Three different triggers must release one breaker latch, and this lever collects them.

Datum: main pin's axis, contacts closed; u to the rear, v up, x from the pole's middle. Millimetres. Each trigger turns the lever so that its rear rises.

- Pin 2.5. Case boss face at x = 8.4.
- Latch nose at (-5.24, -4.54), x 2.2 to 3.8, pressing 3.6 N towards the axis. It must be free within 6°.
- Bimetal, x 2.5 to 9.5: its top at u = 8.5 is at v = 4.15, and it rises when hot.
- Striker, 1.8 wide, rises by 4 at u = 10, x = 0, from v = -7.4. Its blow must go on to the contact arm, 3 thick on x = 0. The arm's lower edge is at v = -3.6 while it rests on its carrier, the part that swings it; closed contacts tilt its rear up to 7° higher.
- Neighbouring pole's pin: 2.8, radius 11.7, at 104° from u, x 4 to 6.5.
- Reset spring: 3 outside, pushing rearward at (2.7, 7.3). It holds the lever against a stop on the carrier, with its face at u = 4.5, from v = 5.5 upwards, x -2.2 to 1.8.
- Insulating; 200,000 a year.

All triggers turn the lever the same way, so each gets its own arm on one 2.5 mm plate at x = 4 to 6.5, outside the latch.

The catch reaches inward under the latch's nose at 6.63 mm radius and overlaps it by 0.65 mm. It lets go after 0.65 / 6.63 rad = 5.6°. With friction of 0.3, that costs about 0.3 × 3.6 × 6.6 = 7 N mm plus the light spring, which the bimetal must supply.

A rounded finger sits 0.2 mm above the bimetal. A paddle reaches across below the arm, to x = -1.8: the striker meets it after 1.1 mm of free run, frees the latch, then drives the paddle against the arm. A dog waits in the path of the neighbour's pin, 1° ahead of it. A part-ring round the pin keeps the arm out of the latch's way.

Glass-filled PBT insulates the triggers from each other. Paddle and catch stand on one face, where the mould parts.

The part in CadQuery (millimetres):

```python
"""Trip lever."""

from math import acos, asin, atan2, cos, degrees, radians, sin
import cadquery as cq

POLE = 27
DRAFT = 0.6
PLAY = 0.2
FIT = 0.15
PIN_D = 2.5
HUB_R = 2.4
HUB_END = 8.3
LATCH_PIN = cq.Vector(-12.9, 4.3)
LATCH_R = 11.7
LATCH_T = 1.6
LATCH_X = 2.2
CATCH = 0.65
CATCH_GAP = 0.3
TRIP_X = LATCH_X + LATCH_T + PLAY
TRIP_T = 2.5
LUG_X = 1.8
COUPLER_R = 11.7
COUPLER_ANGLE = 104
COUPLER_D = 2.8
LOST_MOTION = 1
TRIP = 8
ARM_T = 3
ARM_EDGE = -3.6
PADDLE, FINGER = (10.5, -6.3), (8.5, 5.35)
TRIP_SEAT = (-3.3, 7.3)
TRIP_SPRING_FITTED_LENGTH = 6


def turned(point, angle):
    x, y = point
    c, s = cos(radians(angle)), sin(radians(angle))
    return (x * c - y * s, x * s + y * c)


def polar(radius, angle):
    return turned((radius, 0), angle)


def heading(v):
    return degrees(atan2(v.y, v.x))


NOSE_ANGLE = heading(LATCH_PIN) + 180 - degrees(acos(LATCH_R / LATCH_PIN.Length))
LATCH_NOSE = LATCH_PIN + cq.Vector(*polar(LATCH_R, NOSE_ANGLE))
DOG = COUPLER_ANGLE + degrees(asin(COUPLER_D / 2 / COUPLER_R))


def at(x):
    return cq.Workplane("YZ", origin=(x, 0, 0))


def sector(x, inner, outer, start, end):
    middle = (start + end) / 2
    return (
        at(x)
        .moveTo(*polar(inner, start))
        .lineTo(*polar(outer, start))
        .threePointArc(polar(outer, middle), polar(outer, end))
        .lineTo(*polar(inner, end))
        .threePointArc(polar(inner, middle), polar(inner, start))
        .close()
    )


def spigot(body, x, seat, size):
    """A square peg for a spring's end, over a window through which the mould forms it."""
    tip = cq.Workplane("XY", origin=(x, seat[0] - 1.4, seat[1]))
    window = tip.box(POLE, 1.4, size, centered=(True, False, True))
    peg = tip.box(size, 2, size, centered=(True, False, True))
    return body.cut(window).union(peg)


lug = (TRIP_SEAT[0] + TRIP_SPRING_FITTED_LENGTH, TRIP_SEAT[1])
paddle = [(6.5, PADDLE[1]), PADDLE, *[turned((r, ARM_EDGE), -TRIP) for r in (11.1, 7)]]
dog = [polar(r, DOG + LOST_MOTION + a) for r, a in ((9, 0), (COUPLER_R + 1.3, 0), (COUPLER_R + 1.3, 9), (6.4, 17))]
catch = LATCH_NOSE.Length - CATCH_GAP
corner = heading(LATCH_NOSE) % 360 - degrees(CATCH / catch)

lever = (
    at(TRIP_X)
    .polyline([*paddle[:3], (4.5, 0), (4.5, 6), (9.2, 6), (8.5, 7.8), (4.5, 9), (1, 9.3), *dog,
               (-6.3, 1), (-7.7, -3.6), (-6.3, -5.7), (-3, -6.2), (3, -4.5)])
    .close()
    .extrude(TRIP_T)
)
# over the bimetal's tip
lever = lever.union(at(TRIP_X).center(*FINGER).circle(1).extrude(TRIP_T))
lever = lever.union(at(TRIP_X + TRIP_T).circle(HUB_R).extrude(HUB_END - TRIP_X - TRIP_T))

# passes the striker's blow on to the arm
lever = lever.union(at(TRIP_X).polyline(paddle).close().extrude(-LUG_X - TRIP_X, taper=DRAFT))
lever = lever.union(
    at(TRIP_X)
    .polyline([(lug[0], 5.5), (4.5, 5.5), (4.5, 8.9), (lug[0], 8.9)])
    .close()
    .extrude(-LUG_X - TRIP_X, taper=DRAFT)
)

# catch
lever = lever.union(
    sector(TRIP_X, catch - 1.7, catch, corner, corner + 22).extrude(LATCH_X - PLAY - TRIP_X)
)
# keeps the arm out of the latch's way
lever = lever.union(sector(TRIP_X, HUB_R, 3.8, -115, 60).extrude(ARM_T / 2 + 0.1 - TRIP_X))

lever = spigot(lever, 0, lug, 1.6)
lever = lever.cut(at(-POLE).circle((PIN_D + FIT) / 2).extrude(2 * POLE))

result = lever
```
